Design the key by which a user starts a small quadcopter. It passes a finger's push through the top shell to a switch on the circuit board below. Heights are from the top of the switch's plunger, on the key's axis.

- The shell's hole is 11 mm across; its outer face is 10.4 mm up.
- The switch needs 1.6 N and moves 0.25 mm. It must carry no load at rest.
- Under the shell, two bosses end 6.1 mm up. One, 19.5 mm ahead of the axis, is 3.2 mm across and takes a 1.4 mm screw. The other, 23.5 mm ahead, carries a 1.6 mm pin.
- The key must be captive in the shell before the shell is closed, and must not turn, as its face carries a power symbol.
- Pressing should take less than 2.5 N.
- Needed: 100,000 a year.

A loose cap would fall out while the shell is turned over, so cap, spring and stem are one ABS moulding. A leaf 6 mm wide and 1 mm thick runs forward to the two bosses. The screw holds it, and the pin keeps the symbol straight.

The cap is 10.4 mm across, 0.3 mm clear of the hole all round, and its face is flush with the shell. A 2.4 mm stem ends 0.3 mm above the switch, so a small error in height does not hold the switch down.

A full press is 0.3 + 0.25 = 0.55 mm. The leaf bends from the screw boss's edge, 17.9 mm from the axis. Taken as a plain cantilever with E = 2,200 MPa it adds 3 x 2,200 x 0.5 x 0.55/17.9³ = 0.32 N, so the finger feels about 1.9 N. The stress is about 6 MPa, low enough for repeated use.

The cap is hollow, with a 1 mm wall and a 1.25 mm roof. The symbol is a groove 0.3 mm deep.

The part in CadQuery (millimetres):

```python
"""Power button. A cap on a leaf spring, which is screwed under the shell before that is closed.
The key's axis is z, and ahead is -y. The top of the switch's plunger, from which the brief counts heights, lies at z = 26.3."""

from math import cos, radians, sin, tan
import cadquery as cq

DRAFT = 1.0
PIN_DRAFT = 0.6
PLAY = 0.2
GROOVE_W, GROOVE_DEPTH = 0.6, 0.3
BUTTON_D = 10.4
BUTTON_TOP = 36.7
LEAF_Z = 31.4
LEAF_W = 6
LEAF_T = 1
LEAF_SCREW, LEAF_PIN, LEAF_PIN_D = 19.5, 23.5, 1.6  # ahead of the button's middle
STEM_D, STEM_GAP = 2.4, 0.3  # the gap keeps the switch free
SYMBOL_R, SYMBOL_GAP = 3.4, 40
SMALL_SCREW = (1.4, 4, 2.7, 1.15)
BOARD_T = 0.8
FLIGHT_Z = 20.5
SWITCH_H = 5


def lean(height, angle=DRAFT):
    return abs(height) * tan(radians(angle))


def polar(r, angle):
    return r * cos(radians(angle)), r * sin(radians(angle))


def spun(profile):
    """A round solid about an upright axis from (radius, z) points."""
    points = [(0, profile[0][1]), *profile, (0, profile[-1][1])]
    return cq.Workplane("XZ").polyline(points).close().revolve(360, (0, 0), (0, 1))


def peg(d, z0, z1, draft=PIN_DRAFT):
    """A round boss or hole of diameter d at z0 that narrows toward z1."""
    return spun([(d / 2, z0), (d / 2 - lean(z1 - z0, draft), z1)])


def button_room():
    return peg(BUTTON_D - 2, LEAF_Z - 1, BUTTON_TOP - 1.25, DRAFT)


foot = FLIGHT_Z + BOARD_T + SWITCH_H + STEM_GAP
cap = spun([(BUTTON_D / 2, LEAF_Z), (BUTTON_D / 2 - 0.06, BUTTON_TOP - 0.3), (BUTTON_D / 2 - 0.3, BUTTON_TOP)])

leaf = (
    cq.Workplane("XY", origin=(0, -LEAF_PIN - 2.5, LEAF_Z))
    .box(LEAF_W, LEAF_PIN + 2.5, LEAF_T, centered=(True, False, False))
    .edges("|Z")
    .fillet(1)
    .faces(">Z")
    .workplane(origin=(0, 0, LEAF_Z + LEAF_T))
    .pushPoints([(0, -LEAF_SCREW)])
    .hole(SMALL_SCREW[0] + PLAY)
    .pushPoints([(0, -LEAF_PIN)])
    .hole(LEAF_PIN_D + 0.1)
)

stem = peg(STEM_D, foot, BUTTON_TOP - 1, -PIN_DRAFT)

top = cq.Workplane("XY", origin=(0, 0, BUTTON_TOP))
gap = (
    top.polyline([(0, 0), polar(8, -90 - SYMBOL_GAP), polar(8, -90 + SYMBOL_GAP)])
    .close()
    .extrude(-GROOVE_DEPTH)
)
bar = top.center(0, -SYMBOL_R * 0.6).rect(GROOVE_W, SYMBOL_R * 1.2).extrude(-GROOVE_DEPTH)
symbol = (
    top.circle(SYMBOL_R + GROOVE_W / 2)
    .circle(SYMBOL_R - GROOVE_W / 2)
    .extrude(-GROOVE_DEPTH)
    .cut(gap)
    .union(bar)
)

result = cap.union(leaf).cut(button_room()).union(stem).cut(symbol)
```
